Two cams that index a wafer turret must turn as one with their gear and column. This part joins them. Heights count from the base, angles about the column's axis.

- Cams: bore 58 mm, 7 mm thick, inner faces at heights 9 and 19. Each has four M4 screws on radius 34.5, the lower at −22.5° and the upper at +22.5°, every 90°. A slot for a 5 mm dowel lies on the same radius at 0°.
- Gear: bore 35 mm, underside at 29. A 1 mm disc follows at 37, the column, bore 34.98 mm, at 38. Four M3 screws on radius 25.7, from 40°, clamp all three; their tips reach height 21.5.
- Bearing: its 35 mm outer ring needs support at height 44; its 22.8 mm inner ring stands still.
- Inside: fixed axle, 22 mm; its flange ends at height 1.
- A fin passes 41.5 mm from the axis at heights 13 to 15.
- Torque 6 N m at most; followers have 0.01 mm of play.
- 60 a year, for clean air.

With 0.01 mm of play at the followers, both cams must run true to the column and keep their angle to each other. One turned piece of 303 stainless carries everything, and its cam seats and pilot are ground in one holding.

- **Collar.** It is 80 mm across and lies between heights 9 and 19, so its faces set the cams' distance. The M4 threads keep 3.5 mm of metal outside them, and the fin passes with 1.5 mm to spare.
- **Timing.** One reamed hole goes through the collar. A single dowel enters both cams, so no error adds up between two. Even alone it would carry 6 N m / 34.5 mm = 174 N, or 9 MPa in shear.
- **Pilot.** At 34.97 mm it centres gear and column, and its end at height 44 supports the bearing's outer ring.
- **Bore.** 30 mm clears the standing inner ring, and leaves 4 mm round the axle.

The M3 threads are blind, cut from the gear's face.

Both cam seats and the pilot have a groove 2 mm wide and 0.3 mm deep at their shoulders, at heights 7 to 9, 19 to 21 and 29 to 31. In a sharp corner the grinding wheel would leave a radius, which would hold the cams and the gear off their faces. Beside the grooves, the lower cam keeps 4.5 mm of its seat, the upper cam 5 mm, and the gear 6 mm of the pilot.

CAD program (FreeCAD, mm):

```python
"""Cam hub."""

import FreeCAD as App
import Part
from FreeCAD import Vector
from math import cos, radians, sin

UP = Vector(0, 0, 1)
DOWN = Vector(0, 0, -1)


def polar(radius, angle, height):
    return Vector(radius * cos(radians(angle)), radius * sin(radians(angle)), height)


def circle_of(count, radius, first, height):
    return [polar(radius, first + 360 * k / count, height) for k in range(count)]


PITCH = {2: 0.4, 2.5: 0.45, 3: 0.5, 4: 0.7, 5: 0.8, 6: 1}
BEARINGS = {"686": (6, 8.2, 13, 5), "6003": (17, 22.8, 35, 10), "6805": (25, 28.8, 37, 7), "6902": (15, 19.2, 28, 7), "6903": (17, 21.2, 30, 7),
            "thin": (114.3, 118.7, 127, 6.35)}  # bore, inner ring, outside, width
PRESS = 0.02
LOCATE = 0.01
LEAD_IN = 0.5
RELIEF_WIDE, RELIEF_DEEP = 2, 0.3  # grooves at the shoulders, in which the grinding wheel runs out
GEAR_Z = (29, 37)
COLUMN_BEARINGS = (44, 87)
COLUMN_SEATS = [BEARINGS[size][2] - PRESS for size in ("6003", "6903")]
HUB_PILOT = COLUMN_SEATS[0] - LOCATE
COLUMN_FLANGE_TOP = 46.5
# screws and dowels: d, length, way, seats
COLUMN_SCREWS = (3, 25, DOWN, circle_of(4, 25.7, 40, COLUMN_FLANGE_TOP))
CAM_Z = (2, 19)
CAM_THICK = 7
HUB_D = 58
HUB_COLLAR = 80
HUB_BORE = 30
CAM_CIRCLE, CAM_SUNK = 34.5, 4.2  # of the screws
CAM_DOWEL = (5, 20, UP, [Vector(CAM_CIRCLE, 0, CAM_Z[0] + 2)])  # times the two cams in their radial slots
CAM_SCREWS = [(4, 10, way, circle_of(4, CAM_CIRCLE, -22.5 * way.z, face + CAM_SUNK * way.z)) for way, face in ((UP, CAM_Z[0]), (DOWN, CAM_Z[1] + CAM_THICK))]


def turned(profile):
    """Revolves (diameter, z) corners about z."""
    corners = [Vector(d / 2, 0, z) for d, z in profile]
    face = Part.Face(Part.makePolygon(corners + corners[:1]))
    return face.revolve(Vector(0, 0, 0), Vector(0, 0, 1), 360)


def drill(shape, starts, way, d, depth):
    for start in starts:
        shape = shape.cut(Part.makeCylinder(d / 2, depth, start, way))
    return shape


def tap(shape, *sets, through=0):
    """Tapped holes: the thread runs 1.5 pitches past the screw's tip, and the drill 3 more."""
    for d, length, way, seats in sets:
        shape = drill(shape, seats, way, d, length + 1.5 * PITCH[d] + through)
        if not through:
            shape = drill(shape, seats, way, d - PITCH[d], length + 4.5 * PITCH[d])
    return shape


def ream(shape, *sets):
    """Reamed holes H7, 1 longer than the dowel at each end; the drill goes 1.5 further."""
    for size, length, way, seats in sets:
        for d, past in ((size, 1), (size - 0.2, 2.5)):
            shape = drill(shape, [seat - way * past for seat in seats], way, d, length + 2 * past)
    return shape


seat, collar, top = HUB_D - LOCATE, (CAM_Z[0] + CAM_THICK, CAM_Z[1]), COLUMN_BEARINGS[0]
seat_root, pilot_root = seat - 2 * RELIEF_DEEP, HUB_PILOT - 2 * RELIEF_DEEP
hub = turned([(HUB_BORE, CAM_Z[0]), (seat - 2 * LEAD_IN, CAM_Z[0]), (seat, CAM_Z[0] + LEAD_IN), (seat, collar[0] - RELIEF_WIDE), (seat_root, collar[0] - RELIEF_WIDE), (seat_root, collar[0]),
              (HUB_COLLAR, collar[0]), (HUB_COLLAR, collar[1]), (seat_root, collar[1]), (seat_root, collar[1] + RELIEF_WIDE), (seat, collar[1] + RELIEF_WIDE),
              (seat, GEAR_Z[0] - LEAD_IN), (seat - 2 * LEAD_IN, GEAR_Z[0]), (pilot_root, GEAR_Z[0]), (pilot_root, GEAR_Z[0] + RELIEF_WIDE),
              (HUB_PILOT, GEAR_Z[0] + RELIEF_WIDE), (HUB_PILOT, top - LEAD_IN), (HUB_PILOT - 2 * LEAD_IN, top), (HUB_BORE, top)])
hub = tap(hub, *CAM_SCREWS, through=3)
hub = tap(hub, COLUMN_SCREWS)
hub = ream(hub, CAM_DOWEL)

result = hub
Part.show(result)
```
